- Driving half of a slip clutch that protects a camera's tilt gearmotor when someone turns the camera by hand.
- Datum: the gearmotor's front face, z 0, along its shaft.
- Shaft: 2 mm across, with a flat 0.5 mm from its centre, ending at z 3.
- A rubber O-ring, 2.5 mm bore and 1.5 mm cord, lies at z 4.6 and does the slipping.
- Around it is the driven cup: 5 mm bore from z 0.4 to its floor at z 5.5, then a 3.1 mm hollow.
- Slip at about 15 mN m; the gearbox is damaged at 20.
- No play on the shaft, and no fastener fits in the space.
- 50,000 a year, 0 to 40 °C.

The slip torque depends on how hard the ring is squeezed, so the ring's seat matters most. I make it 2.6 mm across: the ring is stretched slightly and sits snugly, and in the 5 mm cup its 1.5 mm cord has 1.2 mm of room, a 20% squeeze. The slipping happens on this seat, because friction has a lever of only 1.3 mm here, against 2.5 mm in the cup. Whether that gives 15 mN m has to be measured.

Below the seat the hub is 4 mm across, which clears the cup and forms a shoulder at z 3.7 that keeps the ring from sliding toward the motor. The foot starts at z 0.3, so it does not rub on the motor's face. The tip ends at z 6 with a 0.3 mm lead-in for the ring.

The D-shaped bore is 0.04 mm under the shaft's diameter. It presses on, and the flat carries the torque. Acetal is springy enough for that fit and has a smooth surface. The mould parts at the foot, so no seam crosses the ring's seat.

The model, in CadQuery:

```python
"""Clutch hub."""

from math import radians, sqrt, tan
import cadquery as cq

LEAD_IN = 0.3
CLUTCH_BORE = 2.5
CLUTCH_HUB_D = 4
CLUTCH_HUB = (0.3, 3.7, 6)
OUTPUT_D = 2
OUTPUT_FLAT = 0.5
OUTPUT_LONG = 3


def lean(height, angle=0.6):
    return abs(height) * tan(radians(angle))


def d_shaft(d, flat, z0, z1):
    r = d / 2
    half = sqrt(r**2 - flat**2)
    return (
        cq.Workplane("XY", origin=(0, 0, z0))
        .moveTo(-half, flat)
        .threePointArc((0, -r), (half, flat))
        .close()
        .extrude(z1 - z0)
    )


foot, shoulder, tip = CLUTCH_HUB
hub_r = CLUTCH_HUB_D / 2
spigot_r = (CLUTCH_BORE + 0.1) / 2

hub = (
    cq.Workplane("XZ")
    .polyline([
        (0, foot),
        (hub_r + lean(shoulder - foot), foot),
        (hub_r, shoulder),
        (spigot_r, shoulder),
        (spigot_r, tip - LEAD_IN),
        (spigot_r - LEAD_IN, tip),
        (0, tip),
    ])
    .close()
    .revolve(360, (0, 0, 0), (0, 1, 0))
    .cut(d_shaft(OUTPUT_D - 0.04, OUTPUT_FLAT - 0.02, 0, OUTPUT_LONG))
)

result = hub
```
